The top of our mower needs a fixed control housing; 20,000 a year, in full sun and rain. Datum: ground under the axle, x rearward, z up.

- Lid below: deck at 184, and a dome at (−200, 0), 102 across, up to 226.5. Four 4.2 mm screws come up through towers at (−140, ±52) and (−30, ±52), tops at 238.
- Height knob: an 18 mm spindle at (−200, 0); the knob's foot, 102 across, turns at 256. It needs a scale of eight cutting heights, 25 to 60 mm, 45 degrees apart, and a light ring round it.
- Keypad board: underside at 243, holes 112 × 46 about (−70, 0). Display 22 × 50 at x −42. A 2 mm window, with a notch in its front edge, is glued into the top over display and touch keys, from x −119 to −21 and y ±63.
- Stop button: 115 wide, 3 mm stroke, guided by two 6 mm shoulder screws, 60 long, at (4, ±36). It presses two switches at (10, ±4), and must not jam when pushed at one end.
- The body round it shifts 11 mm fore and aft and 7 mm sideways; stay within y ±80 there. Its opening narrows behind x −46, to y ±68 at x 22, and ends at x 65.

ASA stands the sun, and one moulding takes all its screws from below, so none shows. The wall is 3.5 mm, and the top lies at 255, 1 mm under the knob. The sides lean by 10 degrees and stay within 77 mm at the body's opening, and the top's rear end tapers to y ±54 at x 22 and stops at x 51, 14 mm inside the opening sideways and rearward, so the body can shift without touching.

A button 115 mm wide tends to tilt and jam. Its shoulder screws therefore run in two sleeves that reach from the top down to 200.5, with a bush at each end. Pushed 57 mm off centre, with 50 mm between the bushes' middles and a friction of 0.2, the drag is 2 × 0.2 × 57 / 50 = 0.46 of the push, so it still moves. The sleeves are drilled through after moulding, to keep each pair of bushes in line.

A rim 4 mm high under the button keeps rain from the switches' opening. Eight ticks and a groove for the light ring surround the spindle's hole. The ticks are all alike, and no height could be read from them alone, so the figures 25 to 60 stand in the 5.4 mm between ticks and groove, with 25 at the front and the rest clockwise from above. They are 4 mm high and 0.4 mm deep, and at least 0.6 mm stays free on either side. Their tops point outward, since a pair is 5.6 mm wide and wouldn't fit across that band.

The part in CadQuery (millimetres):

```python
"""Console. The sleeves are drilled, so that their two bushes are in line."""

import math
import cadquery as cq

INLAY = 1.5
DRAFT = 1
RIB_DRAFT = 0.6
PIN_DRAFT = 0.55
RIM_DRAFT = 5
INSIDE = 0.5
RIB_ROOT = 0.25
PILOT = 3.4
BOSS = 8.6
SMALL_PILOT = 2.4
SMALL_BOSS = 6.2
PCB = 1.6
DECK_Z = 184
BUSH_FLANGE = 1
CUTTER_X = -200
CUT_HEIGHT = 55
CUT_LOW = 25
CUT_STEP = 5
LEAD = 40
SPINDLE_D = 18
CONSOLE = [(51, 33, 45), (-4, 72, 70), (CUTTER_X - 72, 72, 71.5)]
CONSOLE_Z, CONSOLE_BEVEL, CONSOLE_DRAFT, CONSOLE_WALL = 255, (4, 6), 10, 3.5
DIAL_RING_R, DIAL_RING_W, DIAL_R, TICK = 69.5, 2, 60, (1.2, 6, 0.4)
GATE_POCKET = (10, 0.7)  # degrees and depth of two pockets in the ring's groove, which take the marks of its gates
FIGURE, FIGURE_PITCH, FIGURE_R = (4, 2.4, 0.6), 3.2, 65.6  # the scale's figures: height, width and stroke; they stand between ticks and ring
FIGURE_STROKES = {"0": "45 51 10 04", "2": "45 53 32 20 01", "3": "45 51 10 32", "4": "42 23 51", "5": "54 42 23 31 10", "6": "54 40 01 13 32"}  # each joins two of six points: 0 and 1 at the foot, 2 and 3 halfway, 4 and 5 at the top
PANEL = [(-21, 63, 12), (-119, 63, 12), (-119, 32, 2), (-103, 26, 2)]
DISPLAY_X = -42
DISPLAY = (22, 50)
PANEL_T = 2
BADGE, BADGE_X = (12, 30, 1.5), -115  # a sunk field between dial and panel
CONSOLE_SCREWS, CONSOLE_SCREW_Z = [(-140, 52), (-30, 52)], 238
KEYPAD_AT = (-56, 0, 243)
KEYPAD_HOLES = (112, 46)
KEYPAD_SHIFT = -14
BUTTON = [(33, 26, 60), (10, 58, 5), (-15, 54, 5)]
BUTTON_Z = 258
BUTTON_WALL = 2.5
BUTTON_POST = (4, 36)
POST_D = 10.4
POST_Z = 259.5
GUIDE_L = 60
BUTTON_BUSH = (6.3, 8, 6, 10.4)
SLEEVE_BORE = BUTTON_BUSH[1]
STOP_SWITCH_AT = (10, 4)
STOP_SWITCH = (13.3, 5.3, 7)


def slope(degrees):
    return math.tan(math.radians(degrees))


def both(places):
    """Places (x, y, ...) of the right side, and those of the left."""
    return [(p[0], side * p[1], *p[2:]) for p in places for side in ((1, -1) if p[1] else (1,))]


def whole(half):
    """The corners of an outline that is the same left and right."""
    return half + [(x, -y, r) for x, y, r in half[::-1]]


def oblong(length, width, radius, x=0, y=0):
    return [(x + i * length / 2, y + j * width / 2, radius) for i, j in ((1, 1), (-1, 1), (-1, -1), (1, -1))]


def outline(corners, z=0, grow=0, least=0.5):
    """A closed line through corners (x, y, radius), anticlockwise, set outward by grow."""
    points, arcs = [cq.Vector(x, y, 0) for x, y, _ in corners], []
    for i, point in enumerate(points):
        a, b = (point - points[i - 1]).normalized(), (points[(i + 1) % len(points)] - point).normalized()
        turn = math.atan2(a.cross(b).z, a.dot(b))
        out = cq.Vector(a.y + b.y, -a.x - b.x, 0).normalized()
        point = point + out * (grow / math.cos(turn / 2))
        radius = max(corners[i][2] + math.copysign(1, turn) * grow, min(least, corners[i][2]))
        run = radius * math.tan(abs(turn) / 2)
        arcs.append((point - a * run, point - out * math.copysign(radius / math.cos(turn / 2) - radius, turn), point + b * run))
    line = cq.Workplane("XY", origin=(0, 0, z)).moveTo(arcs[0][0].x, arcs[0][0].y)
    for i, (start, middle, end) in enumerate(arcs):
        if i:
            line = line.lineTo(start.x, start.y)
        line = line.threePointArc((middle.x, middle.y), (end.x, end.y))
    return line.close()


def stack(corners, *levels):
    """A solid through an outline at levels (z, grow)."""
    return cq.Workplane(obj=cq.Solid.makeLoft([outline(corners, z, grow).val() for z, grow in levels], True))


def drafted(corners, root, tip, draft=DRAFT, grow=0):
    """A solid that has the outline at its tip and widens toward its root."""
    return stack(corners, (root, grow + abs(tip - root) * slope(draft)), (tip, grow))


def turned(*profile):
    """A solid of revolution about z through points (r, z)."""
    return cq.Workplane("XZ").polyline(profile).close().revolve(360, (0, 0, 0), (0, 1, 0))


def arc_groove(width, height, degrees, r, z=0):
    """A rectangle at (r, z), turned about z from the +x side."""
    return cq.Workplane("XZ").moveTo(r, z).rect(width, height).revolve(degrees, (0, 0, 0), (0, 1, 0))


def post(d, root, tip, x=0, y=0, draft=DRAFT):
    """A round boss, or the room for a core pin: d across at its tip."""
    return turned((0, root), (d / 2 + abs(tip - root) * slope(draft), root), (d / 2, tip), (0, tip)).translate((x, y, 0))


def bore(d, z0, z1, x=0, y=0):
    return cq.Workplane("XY", origin=(x, y, min(z0, z1))).circle(d / 2).extrude(abs(z1 - z0))


def pilot(d, mouth, end, x=0, y=0):
    """The room of a core pin for a screw: d across at the mouth, and a little narrower further in."""
    over = math.copysign(1, mouth - end)
    return post(d - 2 * abs(end - mouth) * slope(PIN_DRAFT), mouth + over, end, x, y, PIN_DRAFT)


def corners_of(size, x=0, y=0):
    return [(x + i * size[0] / 2, y + j * size[1] / 2) for i in (1, -1) for j in (1, -1)]


def knob_angle(height):
    """How far the knob is turned, clockwise from above, at a cutting height."""
    return (height - CUT_HEIGHT) * 360 / LEAD


def dial_angle(height):
    """Where the knob's pointer stands at a cutting height: the lowest is at the front."""
    return 270 - knob_angle(height)


def figures(height):
    """The strokes of a cutting height's two figures, on the dial's +x side with their tops outward."""
    tall, wide, line = FIGURE
    strokes = cq.Workplane("XY")
    for i, figure in enumerate(str(height)):
        for ends in FIGURE_STROKES[figure].split():
            (x0, y0), (x1, y1) = [(FIGURE_R + (p // 2 - 1) * (tall - line) / 2, (0.5 - i) * FIGURE_PITCH + (0.5 - p % 2) * (wide - line)) for p in map(int, ends)]
            stroke = cq.Workplane("XY").box(abs(x1 - x0) + line, abs(y1 - y0) + line, 2 * TICK[2])
            strokes = strokes.union(stroke.translate(((x0 + x1) / 2, (y0 + y1) / 2, 0)))
    return strokes


def on_dial(tool, angle=0):
    """A tool made about the origin, turned and set on the dial's centre."""
    return tool.rotate((0, 0, 0), (0, 0, 1), angle).translate((CUTTER_X, 0, CONSOLE_Z))


def sleeve_foot():
    return POST_Z - GUIDE_L + BUSH_FLANGE


wide, high = CONSOLE_BEVEL
foot, ceiling, w = DECK_Z + 0.5, CONSOLE_Z - CONSOLE_WALL, CONSOLE_WALL
flare = wide + (CONSOLE_Z - high - foot) * slope(CONSOLE_DRAFT)

bosses = [post(BOSS, ceiling + 1, CONSOLE_SCREW_Z, x, y).cut(pilot(PILOT, CONSOLE_SCREW_Z, ceiling - 0.5, x, y)) for x, y in both(CONSOLE_SCREWS)]
bosses += [post(SMALL_BOSS, ceiling + 1, KEYPAD_AT[2] + PCB, x, y).cut(pilot(SMALL_PILOT, KEYPAD_AT[2] + PCB, ceiling + 0.5, x, y)) for x, y in corners_of(KEYPAD_HOLES, KEYPAD_AT[0] + KEYPAD_SHIFT)]
bosses += [post(POST_D + 1, ceiling + 1, sleeve_foot(), x, y, RIB_DRAFT) for x, y in both([BUTTON_POST])]  # sleeves of the stop button

room = stack(whole(CONSOLE), (foot - 1, flare - w + 0.2), (CONSOLE_Z - high - 1.2, wide - w + 0.2), (ceiling, -1.6))
room = room.faces(">Z").edges().fillet(INSIDE * w)
console = stack(whole(CONSOLE), (foot, flare), (CONSOLE_Z - high, wide), (CONSOLE_Z, 0)).cut(room)
for boss in bosses:
    console = console.union(boss)

# the roots of the bosses, at the ceiling
console = (
    console.edges()
    .filter(lambda e: e.geomType() == "CIRCLE" and abs(e.Center().z - ceiling) < 0.01 and SMALL_BOSS / 2 < e.radius() < POST_D)
    .fillet(RIB_ROOT * w)
)

console = console.cut(drafted(oblong(STOP_SWITCH[0] + 2, 2 * STOP_SWITCH_AT[1] + STOP_SWITCH[1] + 2, 1, STOP_SWITCH_AT[0]), ceiling - 1, CONSOLE_Z + 1))  # for its switches
rim = drafted(whole(BUTTON), CONSOLE_Z - 1, BUTTON_Z + 1, grow=-BUTTON_WALL - 0.7).cut(drafted(whole(BUTTON), BUTTON_Z + 2, CONSOLE_Z - 2, grow=-BUTTON_WALL - 2.2))
console = console.union(rim)  # keeps rain out from under the button
console = (
    console.cut(drafted(whole(PANEL), CONSOLE_Z + 1, CONSOLE_Z - PANEL_T - 0.1, grow=0.2))
    .cut(drafted(oblong(*BADGE, BADGE_X), CONSOLE_Z + 1, CONSOLE_Z - TICK[2], RIM_DRAFT))
    .cut(drafted(oblong(*DISPLAY, 2, DISPLAY_X), ceiling - 1, CONSOLE_Z))
)

# the dial
ring_in, ring_out = DIAL_RING_R - DIAL_RING_W / 2, DIAL_RING_R + DIAL_RING_W / 2
console = console.cut(on_dial(turned((ring_in - 0.1, -INLAY), (ring_out + 0.1, -INLAY), (ring_out + 0.15, 1), (ring_in - 0.15, 1))))
pocket = arc_groove(DIAL_RING_W + 0.2, 2 * GATE_POCKET[1], GATE_POCKET[0], DIAL_RING_R, -INLAY)
for angle in (0, 180):
    console = console.cut(on_dial(pocket, angle - GATE_POCKET[0] / 2))
console = console.cut(on_dial(bore(SPINDLE_D + 1, -w - 1, 1)))  # for the spindle
console = console.cut(on_dial(bore(1.6, -w - 1, 0, DIAL_RING_R)))  # and for the ring's light

tick = cq.Workplane("XY").box(TICK[1], TICK[0], 2 * TICK[2]).translate((DIAL_R, 0, 0))
scale_arc = arc_groove(TICK[0], 2 * TICK[2], 27, DIAL_R)
for height in range(CUT_LOW, CUT_LOW + LEAD, CUT_STEP):
    console = (
        console.cut(on_dial(tick, dial_angle(height)))
        .cut(on_dial(scale_arc, dial_angle(height) + 9))  # the scale's arcs
        .cut(on_dial(figures(height), dial_angle(height)))  # and its figures
    )

for x, y in both([BUTTON_POST]):
    console = console.cut(bore(SLEEVE_BORE, sleeve_foot() - 1, CONSOLE_Z + 1, x, y))

result = console
```
